Four battery cells stand side by side and need one common terminal at their outer ends, from which a stranded 5 mm² lead goes on to the next group of cells.

The cells are 21.2 across at 21.6 pitch. The next group sits beyond one end of the row, and the battery case flexes between the two, so the lead must have slack and pull on no cell joint. Above the cells' tops there is 4 of room; beside their ends, next to nothing. In half of the groups these are the plus ends: each cap, 10 across, stands only 0.4 proud of its can, which is minus. There a self-adhesive card 0.3 thick, with an 11 mm hole round each cap, covers the cans' rims. Current: 46 A lasting, 140 A for a few seconds at full throttle. A thin sensing wire is attached at the same point. We need 48,000 a year.

With no room beside the cells, the terminal is a flat copper blanking, 0.3 thick, laser welded to all four. At 48,000 a year one press stroke should finish it, so it has no folds. At plus ends the card must be on before the strip is welded: the bar and the lug cross the cans' rims, and without it they can short the cells.

The bar is 78.8 × 14. A lug 12 wide rises from it between the third and fourth cells, toward the next group, which keeps the lead short. The lug's top is 14.5 above the cells' axes, 3.9 over their tops. The sensing wire passes through its 3 mm hole. That wire and the lead can be soldered there, away from the welds, and the lead's movement bends the lug and not a weld.

The lug is the narrow place: 12 × 0.3 = 3.6 mm². It carries 13 A/mm² in lasting use and 39 at 140 A, when it warms by roughly 7 K a second. That is acceptable for seconds only, and is the price of a thin strip that welds easily. Outer corners are rounded to 2.

CAD program (OpenSCAD, mm):

```openscad
// End strip.

$fn = 96;

CELL_PITCH = 21.6;
STRIP_T = 0.3;
STRIP_W = 14;
STRIP_L = 3 * CELL_PITCH + STRIP_W;
// an end strip's lug stands over the gap between two cells
LUG_W = 12;
LUG_TOP = 14.5;
LUG_AT = [CELL_PITCH, 12];
LUG_HOLE = 3;
CORNER_R = 2;

module end_strip_corners() {
    x = STRIP_L / 2;
    y = STRIP_W / 2;
    left = LUG_AT[0] - LUG_W / 2;
    right = LUG_AT[0] + LUG_W / 2;
    polygon([
        [-x, -y], [x, -y], [x, y], [right, y],
        [right, LUG_TOP], [left, LUG_TOP], [left, y], [-x, y]
    ]);
}

module lug_hole() {
    translate(LUG_AT) circle(d = LUG_HOLE);
}

// Rounds the outer and the inner corners alike
module fillet(r) {
    offset(r = -r) offset(r = 2 * r) offset(delta = -r) children();
}

linear_extrude(height = STRIP_T)
    difference() {
        fillet(CORNER_R) end_strip_corners();
        lug_hole();
    }
```
